- Holds two aerial tubes and a radio receiver at the tail of a small drone. It must give when an aerial is struck.
- Datum: centreline; y forward from the plates' rear stop, z up from the bottom plate's underside.
- Sits between two metal brackets with inner faces at x ±9.75, each 3.5 mm thick. Each has a window with corners, rounded 1.1 mm, at (y, z) (−5.7, 24.6), (−7.2, 20), (−2.2, 22.8), (−2.2, 27.4), and a 2.4 mm slot from (−1.8, 5.7) to (−3.5, 8.4).
- Bottom plate's top face at z 2.5; top plate at z 26 to 28, its rear edge between y 0.2 and 3. The top plate's slot for an aerial lead (x ±1.5, y 4.75 to 11.25) and its two 2 mm tie holes (x ±3.7, y 6) must stay open.
- Tubes: 3 mm diameter, entering at x ±7, y −8.8, z 24, rising 40° and splayed 30.5° outwards. Each carries an aerial wire.
- Receiver: 15 × 12 × 5 mm, put in from the front.
- Circuit boards begin at y 13.
- The maker cannot print soft plastics. 2,000 a year.

An aerial that is struck should bend its holder and spring back, so the mount is TPU. Printing is not available, and 2,000 a year justifies a mould.

The mould pulls straight fore and aft. The core forms the room inside, with 1.2 mm walls and 0.6° of draft. The sockets slant away from the pull, so they are drilled afterwards in a jig. Each is 2.85 mm for a 3 mm tube and 5 mm deep, with a floor that stops the tube and a 2 mm passage for the wire. A swell thickens the wall round each mouth.

The mount holds itself by squeeze: 0.1 mm at each bracket, 0.2 mm under the top plate, and 0.05 mm round the keys that fill the bracket windows.

The receiver lies on a shelf about 17 mm wide. The shelf is open to the front, and a loose receiver would slide forward onto the boards. A lip on the shelf would catch on the core, which lies both over and under the shelf and leaves it no room to flex. So the receiver is held by 1 mm double-sided acrylic foam tape under its whole 15 × 12 mm face. At an assumed 2 g, a crash of 1000 g pulls on the tape with 20 N, or 0.11 MPa; such tape takes about 0.5 MPa in a short shear. The shelf is wiped with isopropyl alcohol first, and the tape is left a day before flight. The receiver goes in before the boards, its 15 mm side across and its front at y 10, which is 3 mm behind the boards and keeps its back clear of the sockets' bosses. The shelf and cheeks end at y 11.5, 1.5 mm behind the boards.

The part in build123d (millimetres):

```python
"""Tail mount."""

import math
from build123d import *

BOTTOM_T, TOP_T = 2.5, 2
BODY_H = 28                             # over both plates
NOSE_END, TAIL_END = 49.5, -39          # the plates end in the brackets' steps
CAMERA_GAP = 19.5                       # between the brackets' inner faces; the camera at the drone's nose sets it
BRACKET_T = 3.5
PLAY, LEAD_IN = 0.2, 0.3                # at steps, pockets and mouths
DRILL_POINT = 118
PLATE_W, LUG_X = 27.5, 9.3              # a lug at each corner lies on a bracket
SCALLOP_X, SCALLOP_Y = 5, -36           # the tail end is cut back between the lugs
CORNER_R, NOOK_R, NOTCH_R = 0.8, 1.2, 3
NOTCH_Y, TAB_R = 43.5, 2.4
CROWN_R, HAUNCH_R, HAUNCH_Y, HAUNCH_ANGLE = 8.5, 20, 17, 52
KEY_UPPER, KEY_UPPER_R = ((-5.7, 24.6), (-7.2, 20), (-2.2, 22.8), (-2.2, 27.4)), 1.1
KEY_LOWER_ENDS, KEY_LOWER_W = ((-1.8, 5.7), (-3.5, 8.4)), 2.4
MOUNT_FRONT = 11.5                      # 1.5 behind a 27 x 27 board on the rear stack
SHELF_Z = 10.6                          # the receiver's shelf ends with the cheeks, so that the rear stack has the body's whole height
MOUNT_WALL, CORE_DRAFT = 1.2, 0.6
LEDGE_END = 4.5                         # roof and sill lap the plates, short of the lead slot and the tie holes
CHEEK_Z = 14                            # from here the cheeks slope back to the roof
SIDE_SQUEEZE, TOP_SQUEEZE = 0.1, 0.2    # by each bracket and by the top plate
KEY_SQUEEZE = 0.05                      # all round each key
SOCKET_AT = (7, -8.8, 24)               # mouth of the right aerial socket
SWELL_R, SWELL_BLEND = 3.4, 4.5
SOCKET_DEPTH, FUNNEL_D = 5, 3.4
BOSS_W, BOSS_FRONT, WIRE_D = 5.2, -3.2, 2           # the socket's boss inside, and the aerial wire's passage through its floor
TUBE_D = 3
TUBE_RISE = 40
TUBE_SPLAY = 30.5
GRIP = 0.15
MOUNT_HALF, BED_Z = CAMERA_GAP / 2 + SIDE_SQUEEZE, BODY_H - TOP_T + TOP_SQUEEZE
FRONT, REAR, EDGE = NOSE_END - PLAY, TAIL_END + PLAY, PLATE_W / 2
ON_BASE = (Align.CENTER, Align.CENTER, Align.MIN)


def point_depth(diameter):
    """How far a drill's point runs ahead of that diameter."""
    return diameter / 2 / math.tan(math.radians(DRILL_POINT / 2))


def both_sides(*points):
    return [(side * x, *rest) for x, *rest in points for side in (-1, 1)]


def corners_at(sketch, *points):
    """The sketch's corners that lie nearest to the points."""
    return [sketch.vertices().sort_by_distance(Vector(*point))[0] for point in points]


def slot_between(a, b, width):
    """A slot with round ends about the points a and b."""
    return SlotCenterPoint((Vector(a) + Vector(b)) / 2, b, width, mode=Mode.PRIVATE)


def top_outline():
    """The top plate's outline. Its y sizes, like NOSE_END and TAIL_END, run from the drone's middle, 39 ahead of the mount's origin."""
    lugs = [(LUG_X, REAR), (EDGE, REAR), (EDGE, FRONT), (LUG_X, FRONT)]
    with BuildSketch() as outline:
        Polygon((0, SCALLOP_Y), (SCALLOP_X, SCALLOP_Y), *lugs, (LUG_X, NOTCH_Y), (0, NOTCH_Y), align=None)
        mirror(about=Plane.YZ)
        with Locations((0, SCALLOP_Y)):
            Circle(TAB_R)
        fillet(corners_at(outline, *both_sides((LUG_X, NOTCH_Y))), NOTCH_R)
        fillet(corners_at(outline, *both_sides((TAB_R, SCALLOP_Y), (SCALLOP_X, SCALLOP_Y))), NOOK_R)
        fillet(corners_at(outline, *both_sides(*lugs)), CORNER_R)
    return outline.sketch


def tail_side(front):
    """The curved back that the tail brackets and the tail mount share, closed by a straight front."""
    with BuildSketch() as side:
        with BuildLine():
            crown = CenterArc((0, BODY_H - CROWN_R), CROWN_R, 90, 90)
            haunch = CenterArc((HAUNCH_R - CROWN_R, HAUNCH_Y), HAUNCH_R, 180, HAUNCH_ANGLE)
            Line(crown @ 1, haunch @ 0)
            Polyline(haunch @ 1, (front, (haunch @ 1).Y), (front, BODY_H), crown @ 0)
        make_face()
    return side.sketch


def tail_keys():
    """The two windows of a tail bracket, which the tail mount's keys fill."""
    with BuildSketch() as keys:
        Polygon(*KEY_UPPER, align=None)
        fillet(keys.vertices(), KEY_UPPER_R)
        add(slot_between(*KEY_LOWER_ENDS, KEY_LOWER_W))
    return keys.sketch


def socket(side):
    """The mouth of an aerial socket in the tail mount's coordinates, z along the tube."""
    way = Vector(0, -1, 0).rotate(Axis.X, -TUBE_RISE).rotate(Axis.Z, side * TUBE_SPLAY)
    return Plane((side * SOCKET_AT[0], *SOCKET_AT[1:]), z_dir=way)


def socket_section():
    """Half section of a socket: a funnel, the grip, and a floor that stops the tube."""
    funnel, grip = FUNNEL_D / 2, (TUBE_D - GRIP) / 2
    point = SOCKET_DEPTH + point_depth(TUBE_D - GRIP)
    with BuildSketch() as section:
        Polygon((0, SWELL_R), (funnel, SWELL_R), (funnel, 0), (grip, grip - funnel), (grip, -SOCKET_DEPTH), (0, -point), align=None)
    return section.sketch


def mount_room():
    """The room inside the tail mount, open to the front: the receiver is taped to the shelf, a buzzer or capacitor lies under it."""
    half, back, front = MOUNT_HALF - MOUNT_WALL, -CROWN_R, MOUNT_FRONT + MOUNT_WALL
    sill, roof, mouth = BOTTOM_T + MOUNT_WALL, BED_Z - MOUNT_WALL, socket(1)
    lean = lambda y: (y - back) * math.tan(math.radians(CORE_DRAFT))
    on_axis = lambda depth: (mouth.offset(-depth).origin.X, mouth.offset(-depth).origin.Z)
    with BuildPart() as passage:        # leads the aerial wire up to the socket's floor
        with BuildSketch(Plane.XZ.offset(-BOSS_FRONT)):
            with Locations(on_axis(SOCKET_DEPTH + LEAD_IN)):
                Circle(WIRE_D / 2)
        extrude(amount=CROWN_R, taper=CORE_DRAFT)
        split(bisect_by=mouth.offset(PLAY - SOCKET_DEPTH), keep=Keep.BOTTOM)
    with BuildPart() as bosses:
        with BuildSketch(Plane.XZ.offset(-BOSS_FRONT)):
            add(slot_between(on_axis(SOCKET_DEPTH), on_axis(0), BOSS_W))
        extrude(amount=CROWN_R, taper=-CORE_DRAFT)
        split(bisect_by=mouth.offset(-SOCKET_DEPTH - MOUNT_WALL))
        add(passage.part, mode=Mode.SUBTRACT)
        mirror(about=Plane.YZ)
    with BuildPart() as room:
        with BuildSketch(Plane.YZ):
            offset(tail_side(BODY_H), -MOUNT_WALL)
            Polygon((back, sill + lean(LEDGE_END)), (LEDGE_END, sill), (LEDGE_END, 0), (front, 0), (front, SHELF_Z), (back, SHELF_Z - lean(front)),
                    align=None, mode=Mode.INTERSECT)
        with BuildSketch(Plane.YZ):
            offset(tail_side(BODY_H), -MOUNT_WALL)
            Polygon((back, SHELF_Z + MOUNT_WALL + lean(front)), (front, SHELF_Z + MOUNT_WALL), (front, BODY_H), (LEDGE_END, BODY_H), (LEDGE_END, roof),
                    (back, roof - lean(LEDGE_END)), align=None, mode=Mode.INTERSECT)
        extrude(amount=half, both=True)
        with BuildSketch():
            Polygon((lean(front) - half, back), (half - lean(front), back), (half, front), (-half, front), align=None)
        extrude(amount=BODY_H, mode=Mode.INTERSECT)
        add(bosses.part, mode=Mode.SUBTRACT)
    return room.part


def mount_moulding():
    """The tail mount before its sockets are drilled."""
    swell_sink = math.sqrt(SWELL_R ** 2 - (FUNNEL_D / 2) ** 2)
    with BuildPart() as keys:
        with BuildSketch(Plane.YZ.offset(CAMERA_GAP / 2 + BRACKET_T)):
            offset(tail_keys(), KEY_SQUEEZE)
        extrude(amount=BRACKET_T, dir=(-1, 0, 0))
        chamfer(keys.edges().group_by(Axis.X)[-1], LEAD_IN)
        mirror(about=Plane.YZ)
    with BuildPart() as mount:
        extrude(Plane.YZ * tail_side(MOUNT_FRONT), MOUNT_HALF + SWELL_BLEND, both=True)
        with Locations([Location(socket(side).offset(-swell_sink).origin, 90) for side in (-1, 1)]):    # a swell round each socket
            Sphere(SWELL_R)
        fillet(mount.edges(Select.NEW), SWELL_BLEND)
        for side in (-1, 1):
            split(bisect_by=Plane((side * MOUNT_HALF, 0, 0), z_dir=(-side, 0, 0)))
        Box(BODY_H, 2 * BODY_H, BOTTOM_T, align=ON_BASE, mode=Mode.SUBTRACT)
        with BuildSketch(Plane.XY.offset(BED_Z)):           # bed for the top plate
            with Locations((0, -TAIL_END)):
                add(top_outline())
        extrude(amount=TOP_T, mode=Mode.SUBTRACT)
        with BuildSketch(Plane.YZ):
            Polygon((MOUNT_FRONT, CHEEK_Z), (MOUNT_FRONT, BED_Z), (LEDGE_END, BED_Z), align=None)
        extrude(amount=MOUNT_HALF, both=True, mode=Mode.SUBTRACT)
        add(mount_room(), mode=Mode.SUBTRACT)
        add(keys.part)
    return mount.part


# TPU 95A, drawn unsqueezed: the brackets and the top plate clamp it, and it gives when an aerial is struck.
with BuildPart() as bore:
    revolve(Plane.XZ * socket_section(), Axis.Z)
with BuildPart() as mount:
    add(mount_moulding())
    with Locations(socket(-1), socket(1)):
        add(bore.part, mode=Mode.SUBTRACT)

result = mount.part
```
